A mower's blade disc hangs from the end of its motor shaft on a single M4 screw. The disc's own bore is 8.1 mm, wider than the screw's 7 mm head, so something must bridge it.

From the disc's underside, on the spindle's axis:
- The 8 mm shaft ends level with the underside.
- One M4 × 12 screw enters the shaft's end.
- Three more, with 7 mm heads, pass up through the 3 mm plastic disc into a hub above it, on a 16 mm circle at 90°, 210° and 330°.
- The underside is flat out to 64 mm across.
- The blades turn 6 mm further down at 3,100 rpm.
- Wet grass and fertiliser.
- 20,000 a year.

The central screw clamps this plate straight against the shaft's end, so tightening it squeezes the metal there and doesn't bend it. What hangs on the plate does bend it, over the 4.5 mm from the central head's edge to the outer screws. But disc, hub and blades weigh about 1 N, and the plate yields there only at some 400 N (210 MPa × π × 7 mm × (1.52 mm)² / 6 / 4.5 mm), so a thin disc is enough. The three outer screws clamp the plastic between plate and hub, and the plate spreads their heads' pressure.

A round blank of 304 stainless, 1.52 mm thick, resists wet grass without a coating. It is pierced and blanked in one stroke.

At 28 mm across it reaches 2.5 mm beyond the outer screw heads. All four holes are 4.5 mm. That gives 0.25 mm of play round each screw, so the holes needn't match hub and shaft exactly, and at least 3.5 mm of metal stays between neighbouring holes. Blanking leaves burrs on one face, so the plates are tumbled smooth. Both faces are then flat and alike, so it can't be fitted the wrong way up.

The model, in CadQuery:

```python
"""Hub plate. z = 0 is its lower face; its upper face lies against the disc's underside."""

import math
import cadquery as cq

HUB_PCD = 16
PLATE_T = 1.52


def polar(radius, angle, about=(0, 0)):
    return (about[0] + radius * math.cos(math.radians(angle)), about[1] + radius * math.sin(math.radians(angle)))


def ring_of(radius, count, start=0, about=(0, 0)):
    return [polar(radius, start + 360 * k / count, about) for k in range(count)]


HUB_SCREWS = ring_of(HUB_PCD / 2, 3, 90)
PLATE_D, PLATE_HOLE, PLATE_HOLES = 28, 4.5, [(0, 0), *HUB_SCREWS]

result = (
    cq.Workplane("XY")
    .circle(PLATE_D / 2)
    .pushPoints(PLATE_HOLES)
    .circle(PLATE_HOLE / 2)
    .extrude(PLATE_T)
)
```
